Design the piston of an air cylinder that controls the swing of a prosthetic knee. Heights are from the trunnion axis, knee straight; bending moves the piston down 39.3 mm.

- Barrel: 30 mm bore; lip seal 27 × 30 × 3.
- Base: top at 28, with a 24 mm hollow down to 16.
- Return spring: 23.4 mm outside, 20.4 inside, standing at 16 and 58 long as fitted.
- Rod: M7 × 0.75 thread from 80.5 to 90.3, 8 mm shoulder at 91.5, end at 75.5.
- Fixed air pipe: 3 mm, on the axis, ending at 77. Its O-ring (2.8 × 1.9) and a 0.5 mm washer go under the rod's end.
- Head: underside at 79; a 16 mm cushioning seal from 80.4 to 85.6; roof at 96.

Pressure reaches 6 bar below. Air must return downward freely as the knee straightens, yet be trapped over the last 10°. Make it light; 400 a year.

Six bar on a 30 mm bore is only 424 N, so aluminium 6061-T6 is ample, and light. Nearly everything is round, so it is turned.

The disc runs from 68 to 76, 29.9 mm wide, with a groove for the lip seal. At the bottom of its stroke it is 0.7 above the base. The spring sits in an annular groove up to 74, inside the seal, which gives it its length without a taller piston. The groove's 24 mm wall centres it. A 17.6 mm spigot runs down inside it to 62 and holds the check valve.

A 16 mm boss rises to 91.5. It fills the cushioning seal over about the last 5 mm of stroke, and its tapered, rounded top leads it in. The rod screws into the boss, above a 6.2 mm gland for the pipe's O-ring.

The return passage holds a check ball, with room for a threaded retainer below. It opens on top of the boss, not on the disc. Air trapped round the boss therefore cannot escape through it.

CAD program (FreeCAD, mm):

```python
"""Piston."""

import math
import FreeCAD as App
import Part
from FreeCAD import Vector

UP = Vector(0, 0, 1)
DOWN = Vector(0, 0, -1)
REAM_STOCK, REAM_RUNOUT, POINT = 0.2, 0.6, 140  # drills are 140 degree carbide


def drilled(at, along, d, depth, flat=False):
    """A drilled hole, with the drill's point unless it is flat."""
    hole = Part.makeCylinder(d / 2, depth, at, along)
    if flat:
        return hole
    point = Part.makeCone(d / 2, 0, d / 2 / math.tan(math.radians(POINT / 2)), at + along * depth, along)
    return hole.fuse(point)


def tapped(at, along, size, pitch, depth, drill_depth=None, flat=False):
    drill = drilled(at, along, round(size - pitch, 2), drill_depth or depth + 2 * pitch, flat)
    return drill.fuse(Part.makeCylinder(size / 2, depth, at, along))


def reamed(at, along, d, depth):
    drill = drilled(at, along, d - REAM_STOCK, depth + REAM_RUNOUT, flat=True)
    return drill.fuse(Part.makeCylinder(d / 2, depth, at, along))


def groove(d, root, start, end):
    """The four corners of a square groove in a profile."""
    return [(d, start), (root, start), (root, end), (d, end)]


BORE_D = 30
SPRING_ROOM, LIP_SECTION = 24, 1.5
PIPE_D = 3
PISTON_UNDER, PISTON_TOP, BOSS_TOP, BOSS_D, BOSS_LEAD = 68, 76, 91.5, 16, 3  # the boss cushions the last 10 degrees, and enters its seal with a rounded 15 degree lead
PIPE_SEAL = 72.4
PIPE_GLAND_D = 6.2
PISTON_SEAL, PISTON_SPIGOT, SPRING_TOP = 71.5, 17.6, 74
PISTON = [(0, 62), (PISTON_SPIGOT, 62, -0.6), (PISTON_SPIGOT, SPRING_TOP), (SPRING_ROOM, SPRING_TOP), (SPRING_ROOM, PISTON_UNDER),
          (BORE_D - 0.1, PISTON_UNDER, -0.4),
          *groove(BORE_D - 0.1, BORE_D - 2 * LIP_SECTION, PISTON_SEAL - 1.6, PISTON_SEAL + 1.6), (BORE_D - 0.1, PISTON_TOP, -0.4), (BOSS_D, PISTON_TOP),
          (BOSS_D, BOSS_TOP - BOSS_LEAD, 4), (BOSS_D - 2 * BOSS_LEAD * math.tan(math.radians(15)), BOSS_TOP, 0.6), (0, BOSS_TOP)]
AIR_CHECK_X = 5.6
AIR_CHECK_SEAT = 70
AIR_CHECK_PORT = 1.5
PISTON_BORES = [tapped(Vector(0, 0, BOSS_TOP), DOWN, 7, 0.75, 12.5),
                reamed(Vector(0, 0, BOSS_TOP), DOWN, PIPE_GLAND_D, BOSS_TOP - PIPE_SEAL - REAM_RUNOUT),
                drilled(Vector(0, 0, 62), UP, PIPE_D + 0.2, 11),
                tapped(Vector(AIR_CHECK_X, 0, 62), UP, 4, 0.7, 6, AIR_CHECK_SEAT - 62, flat=True),
                drilled(Vector(AIR_CHECK_X, 0, AIR_CHECK_SEAT), UP, AIR_CHECK_PORT, PISTON_TOP - AIR_CHECK_SEAT + 1),
                drilled(Vector(AIR_CHECK_X, 0, BOSS_TOP), DOWN, 2, BOSS_TOP - PISTON_TOP)]


def outline(profile):
    """The face inside a profile of diameters and heights; a third number rounds its corner, or chamfers it if negative."""
    corners = [Vector(point[0] / 2, 0, point[1]) for point in profile]
    edges = []
    last = corners[-1]
    for i, here in enumerate(corners):
        size = profile[i][2] if len(profile[i]) > 2 else 0
        back = (corners[i - 1] - here).normalize()
        on = (corners[(i + 1) % len(corners)] - here).normalize()
        half = back.getAngle(on) / 2
        cut = size / math.tan(half) if size > 0 else -size
        start, end = here + back * cut, here + on * cut
        edges.append(Part.LineSegment(last, start).toShape())
        if size > 0:
            middle = here + (back + on).normalize() * (size / math.sin(half) - size)
            edges.append(Part.Arc(start, middle, end).toShape())
        elif size < 0:
            edges.append(Part.LineSegment(start, end).toShape())
        last = end
    return Part.Face(Part.Wire(edges))


piston = outline(PISTON).revolve(Vector(0, 0, 0), UP, 360)
for bore in PISTON_BORES:
    piston = piston.cut(bore)

result = piston.removeSplitter()
Part.show(result)
```
